End wall of a telescope platform's drive box. Datum: inner face x = 0, turntable z = 0, turntable centre y = 0; mm.

- Turntable: M5 screws from below at y = ±52; 4 mm dowels at y = ±14, standing 4.5 up; all at x = 7.5.
- Table hinge: M12 × 1 pivot screw at y = 45.5, z = 35, carrying 400 N.
- NEMA 14 motor outside, at y = −56.5, z = 21.5: frame 35.2, pilot 22 × 2, M3 screws on a 26 square reaching 5 in. Its 14 mm coupling, fixed to the shaft first, goes in from outside with the motor and stands 8 inward.
- Travel stop: 4 × 24 pin at y = −47, z = 12, standing 15.7 inward; 195 N.
- Motor lead: grommet for a 13 mm hole at y = −26, z = 12.
- Side covers, 3 thick and 35 high, reach x = 9.5 with outer faces at y = ±71.5; M3 screws at x = 4.5, z = 5.5 and 29.5.
- Height under 50. 50 a year.

Hinge, motor and stop must keep their places relative to each other, so one aluminium block carries all three. It is milled from flat bar, 15 mm thick and 44 high.

The M12 × 1 thread runs through the full 15 mm. The motor centres in a 22.02 mm seat, 2.5 deep, and a 15 mm bore lets the coupling through.

The motor's outer screws lie at y = −69.5. A wall ending at 71.5 would leave 0.5 mm beside their holes, so the outer part of the block bulges to 74.5 there.

One dowel hole is round and fixes the position. The other is a 5 mm long slot that only sets the angle, so the dowels' spacing needs no tight tolerance.

The stop pin is pressed 8.3 mm deep. Rebates take the covers' ends. A pocket 37 × 21 × 12 mm in the inner face saves about 25 g.

The part in CadQuery (millimetres):

```python
"""Motor block."""

import math
import cadquery as cq

PITCH = {3: 0.5, 4: 0.7, 5: 0.8, 6: 1, 8: 1.25, 12: 1.75}
TAP_DRILL = {3: 2.5, 4: 3.3, 5: 4.2, 6: 5, 8: 6.8, 12: 10.2}
DRILL_POINT = 140
REAM_STOCK, REAM_RUN = 0.2, 1
FIT = 0.02
LEAD_IN = 0.4
DOWEL_D = 4
DOWEL_TIGHT = 3.98
DOWEL_DEPTH = 5.5
MOTOR_HOLES = 26
MOTOR_PILOT_D = 22
MOTOR_PILOT_H = 2
MOTOR_SEAT = MOTOR_PILOT_H + 0.5
TIE_THREAD = 6
BLOCK_X, BLOCK_T, BLOCK_W, BLOCK_H, BLOCK_R = 56, 15, 143, 44, 5
MOTOR_CHAMFER = 1
BULGE_Y, BULGE_LOW, BULGE_HIGH, BULGE_TOP_Y = -74.5, 6, 36, -68
BLOCK_SCREW_Y = 52
BLOCK_THREAD = 9
BLOCK_DOWEL_Y = 14
DOWEL_SLOT_L = 5  # a block's near dowel locates it, and the far one only clocks it, in a slot
BAY_LOW, BAY_HIGH, BAY_DEPTH, BAY_R = 5, 26, 12, 4
MOTOR_BAY_Y = (8, 45)
COVER_T = 3
COVER_THREAD = 6.5
LOWER_COVER_H = 35
COVER_GAP = 0.3
LOWER_SCREW_X, LOWER_SCREW_H = 60.5, (5.5, 29.5)
REBATE_L, REBATE_H, REBATE_R = 10, LOWER_COVER_H + COVER_GAP, 3.2  # the covers are let in flush
LOWER_COVER_Y = BLOCK_W / 2 - COVER_T
GROMMET_Y = -26
GROMMET_H = 12
GROMMET_D = 13
SCREW_Y, SCREW_H = -56.5, 21.5
LEVER, HINGE_H = 102, 35
HINGE_Y = SCREW_Y + LEVER
STROKE = 40
OVERRUN = 0.3  # from each end of the stroke to its stop
END_STOP = STROKE / 2 + OVERRUN
COUPLING_ROOM = 15
PIVOT_D = 12
WEDGE_THIN = 20
STOP_L = 24
STOP_Y = -47
STOP_H = 12
STOP_X = WEDGE_THIN + END_STOP
STOP_DEPTH = STOP_X + STOP_L - BLOCK_X


def corners(length, width):
    return [(sx * length / 2, sy * width / 2) for sx in (-1, 1) for sy in (-1, 1)]


MOTOR_POINTS = corners(MOTOR_HOLES, MOTOR_HOLES)
X, Y, Z = cq.Vector(1, 0, 0), cq.Vector(0, 1, 0), cq.Vector(0, 0, 1)


def at(x, y, z, out):
    """A place whose z points along out."""
    return cq.Plane(origin=(x, y, z), xDir=Y if abs(out.x) > 0.5 else X, normal=out).location


def turned(profile):
    """A solid of revolution about z through (diameter, z) points."""
    return (
        cq.Workplane("XZ")
        .polyline([(d / 2, z) for d, z in profile])
        .close()
        .revolve(360, (0, 0), (0, 1))
    )


def point(d):
    return d / 2 / math.tan(math.radians(DRILL_POINT / 2))


def tapped(size, depth):
    core, drilled = TAP_DRILL[size], depth + 2 * PITCH[size]
    return turned([(0, 0), (size, 0), (size, -depth), (core, -depth), (core, -drilled), (0, -drilled - point(core))])


def reamed(d, depth):
    core, drilled = round(d - REAM_STOCK, 1), depth + REAM_RUN
    return turned([(0, 0), (d, 0), (d, -depth), (core, -depth), (core, -drilled), (0, -drilled - point(core))])


def seat(d, depth):
    return turned([(0, 0), (d + 2 * LEAD_IN, 0), (d, -LEAD_IN), (d, -depth), (0, -depth)])


def holes(body, form, places):
    for place in places:
        body = body.cut(cq.Workplane(obj=form.val().moved(place)))
    return body


def through(body, d, y, z):
    """A plain hole along x, through the whole block."""
    return body.cut(cq.Workplane("YZ").center(y, z).circle(d / 2).extrude(BLOCK_T))


def end_block():
    """The block without its holes for motor, stop pin, lead and hinge. The inner face is x = 0."""
    side, middle, cover_x = BLOCK_W / 2, BLOCK_T / 2, LOWER_SCREW_X - BLOCK_X
    body = (
        cq.Workplane("YZ")
        .polyline([
            (-side, 0),
            (side, 0),
            (side, BLOCK_H),
            (BULGE_TOP_Y, BLOCK_H),
            (BULGE_Y, BULGE_HIGH),
            (BULGE_Y, BULGE_LOW),
        ])
        .close()
        .extrude(BLOCK_T)
        .edges("|X and >Y and >Z")
        .fillet(BLOCK_R)
        .faces(">X")
        .edges("not <Z")
        .chamfer(MOTOR_CHAMFER)
    )

    bay = (
        cq.Workplane("XY")
        .box(BAY_DEPTH, MOTOR_BAY_Y[1] - MOTOR_BAY_Y[0], BAY_HIGH - BAY_LOW, centered=False)
        .edges("|X")
        .fillet(BAY_R)
        .translate((0, MOTOR_BAY_Y[0], BAY_LOW))
    )
    body = body.cut(bay)

    # The room for a lower cover's end; it runs out at the block's inner face and underside.
    rebate = (
        cq.Workplane("XY")
        .box(REBATE_L, BLOCK_T, REBATE_H, centered=(False, True, False))
        .edges("|Y and >X and >Z")
        .fillet(REBATE_R)
    )
    for s in (-1, 1):
        body = body.cut(rebate.translate((0, s * (LOWER_COVER_Y + BLOCK_T / 2), 0)))

    body = holes(body, tapped(5, BLOCK_THREAD), [at(middle, s * BLOCK_SCREW_Y, 0, -Z) for s in (-1, 1)])
    body = holes(body, reamed(DOWEL_D, DOWEL_DEPTH), [at(middle, -BLOCK_DOWEL_Y, 0, -Z)])
    # The slot points at the other dowel.
    body = body.cut(
        cq.Workplane("XY")
        .center(middle, BLOCK_DOWEL_Y)
        .slot2D(DOWEL_SLOT_L, DOWEL_D + FIT, 90)
        .extrude(DOWEL_DEPTH)
    )
    return holes(
        body,
        tapped(3, COVER_THREAD),
        [at(cover_x, s * LOWER_COVER_Y, h, Y * s) for s in (-1, 1) for h in LOWER_SCREW_H],
    )


part = end_block()
part = holes(part, seat(MOTOR_PILOT_D + FIT, MOTOR_SEAT), [at(BLOCK_T, SCREW_Y, SCREW_H, X)])
part = through(part, COUPLING_ROOM, SCREW_Y, SCREW_H)
part = holes(part, tapped(3, TIE_THREAD), [at(BLOCK_T, SCREW_Y + y, SCREW_H + z, X) for y, z in MOTOR_POINTS])
part = holes(part, reamed(DOWEL_TIGHT, STOP_DEPTH), [at(0, STOP_Y, STOP_H, -X)])
part = through(part, GROMMET_D, GROMMET_Y, GROMMET_H)
part = through(part, PIVOT_D, HINGE_Y, HINGE_H)

result = part
```
